- Keeps a battery holder down on a robot's lower deck, and keeps four AA cells in the holder when the robot is turned over or shaken.
- The holder is open on top: 62.5 mm long, 57.3 wide, 16 high, with the cells side by side along its length.
- The 3 mm deck has slots on the holder's long centreline. From the holder's middle: two of 3.3 x 3.25 mm centred at ±32.9 mm, and two of 6.1 x 3.25 mm centred at ±39.45 mm.
- The deck above is 38 mm higher.
- Two motor mounts on the lower deck stop the holder across its width, with 0.15 mm of play on each side.
- Pupils take it off by hand to change cells, so it is opened often.
- Load: 105 g of battery, shaken at up to 5 g, so 5 N. 3,000 a year.

A single bridge along the holder crosses all four cells at once. It is laser-cut from 3 mm ABS, with its underside 16.3 mm above the deck and 6 mm of depth, so it stays well below the upper deck.

I split holding from locating. Two posts, 3 mm wide, stand in the inner slots beside the holder and take the knocks. Two legs, 5 mm wide, stand outside them in the longer slots and do the snapping. A 3 mm gap frees each leg over the full 16.3 mm.

The barbs are 0.8 mm and catch by 0.7. Over 19.55 mm of leg the strain is 1.5 x 5 x 0.7 / 19.55² = 1.4%, below yield, which matters as it opens often. The tips stand 2.7 mm below the deck, where pinching them together frees the clip.

The bridge has 0.3 mm of play over the holder, as the barbs have only 0.25 mm to spare under the deck. The sheet varies by 8%, so a deck of 3.24 mm leaves 0.01 mm, and with the underside at 16 mm a holder slightly over 16 mm would then keep the barbs from catching. At 16.3 mm they catch with a holder of up to 16.3 mm, even on that deck. In return, a 16 mm holder on a 3 mm deck can lift by 0.3 + 0.25 = 0.55 mm, too little to free it or a cell.

The model, in CadQuery:

```python
"""Battery clip. A bridge over the holder's walls and all four cells; the motor mounts fence the holder across its width.
Its posts take knocks; pinching its barbed legs frees it.
Drawn flat: x runs along the holder from its middle, and y is up from the deck's upper face"""

import math
import cadquery as cq

SHEET = 3  # grained ABS, for every flat piece
PRONG_TIP = 2.7  # beyond the deck
BARB = 0.6  # unless a prong is given its own, as here
BARB_LAND = 0.4
BARB_PLAY = 0.25  # between the deck's underside and the barb
PLAY = 0.3  # round a bought part or a board
LEAD_IN = 30  # degrees
HOLDER = (62.5, 57.3, 16)
BRIDGE_H, POST_W, LEG_GAP, LEG_W, LEG_BARB = 6, 3, 3, 5, 0.8  # battery clip
POST_X = (HOLDER[0] + PLAY) / 2  # inner faces of its posts and of its legs
LEG_X = POST_X + POST_W + LEG_GAP


def prong(inner, outer, reach=SHEET, barb=BARB):
    """One barbed prong that runs down from y = 0 through a thickness of reach."""
    catch = -reach - BARB_PLAY
    tip = -reach - PRONG_TIP
    nose = outer + barb - (catch - BARB_LAND - tip) * math.tan(math.radians(LEAD_IN))
    return (
        cq.Workplane("XY")
        .polyline([(inner, 0), (inner, tip), (nose, tip), (outer + barb, catch - BARB_LAND), (outer + barb, catch), (outer, catch), (outer, 0)])
        .close()
        .extrude(SHEET)
    )


under = HOLDER[2] + PLAY  # so the barbs still catch with a tall holder on a thick deck
room = cq.Workplane("XY").box(2 * POST_X, under, SHEET, centered=(True, False, False))
gaps = (
    cq.Workplane("XY")
    .pushPoints([(LEG_X - LEG_GAP / 2, 0), (-LEG_X + LEG_GAP / 2, 0)])
    .slot2D(2 * under, LEG_GAP, 90)
    .extrude(SHEET)
)
tenon = (
    cq.Workplane("XY", origin=(POST_X, -SHEET, 0))
    .box(POST_W, SHEET, SHEET, centered=False)
    .edges("|Z and <Y")
    .chamfer(0.5)
)
feet = tenon.union(prong(LEG_X, LEG_X + LEG_W, barb=LEG_BARB))
clip = (
    cq.Workplane("XY")
    .box(2 * (LEG_X + LEG_W), under + BRIDGE_H, SHEET, centered=(True, False, False))
    .edges("|Z and >Y")
    .fillet(4)
    .cut(room)
    .cut(gaps)
    .union(feet)
    .union(feet.mirror("YZ"))
)

result = clip
```
